In a radio's dial drive, two small pulleys turn the cord that moves the pointer. Each needs an axle on the steel chassis.

- Chassis: 1 mm steel with a 2.6 mm hole.
- Pulley: acetal, bore 4.2 mm, 7.4 mm long. It must turn freely with 0.2 to 0.4 mm of end play and may not come off.
- The cord pulls sideways with up to 9 N, 5.5 mm in front of the chassis.
- A plate lies 9.6 mm in front of the chassis and must not be touched.
- The axle stays for the life of the set, with no upkeep.
- Two per radio, so 100,000 a year.

At 100,000 a year a headed pin is cheaper than a turned one, and riveting needs no nut. Soft steel C10C takes both the heading and the riveting; zinc protects it.

The journal is 4 mm across and 7.7 mm long, which gives the pulley 0.1 mm of radial play and 0.3 mm of end play. A 6.4 mm head keeps it on. The head ends 8.8 mm from the chassis, 0.8 short of the plate.

The 2.5 mm tail passes through the chassis, and the journal's shoulder seats on the steel. The tail first stands out 1.8 mm behind, just the volume for a riveted head 4 mm across and 0.7 high. The cord bends the pin with 9 x 5.5 = 50 N mm, or 32 MPa even if the tail took it all.

CAD program (CadQuery, mm):

```python
"""Pulley pin."""

import cadquery as cq

CHASSIS = 16
CHASSIS_T = 1
CORD = 10.5
PULLEY_W = 4
JOURNAL = 4
PIN_L, PIN_TAIL = CHASSIS - CORD + PULLEY_W / 2 + 0.2, 2.5


def turned(*profile):
    """A solid of revolution about z from (radius, z) corners."""
    return cq.Workplane("XZ").polyline(profile).close().revolve(360, (0, 0, 0), (0, 1, 0))


def pin_profile(riveted):
    tail = PIN_TAIL / 2
    if riveted:
        end = [(0, -CHASSIS_T - 0.7), (2, -CHASSIS_T - 0.7), (2, -CHASSIS_T), (tail, -CHASSIS_T)]
    else:
        end = [(0, -CHASSIS_T - 1.8), (tail, -CHASSIS_T - 1.8)]
    return [
        *end,
        (tail, 0),
        (JOURNAL / 2, 0),
        (JOURNAL / 2, PIN_L),
        (3.2, PIN_L),
        (3.2, PIN_L + 0.8),
        (2.9, PIN_L + 1.1),
        (0, PIN_L + 1.1),
    ]


riveted = True

result = turned(*pin_profile(riveted))
```
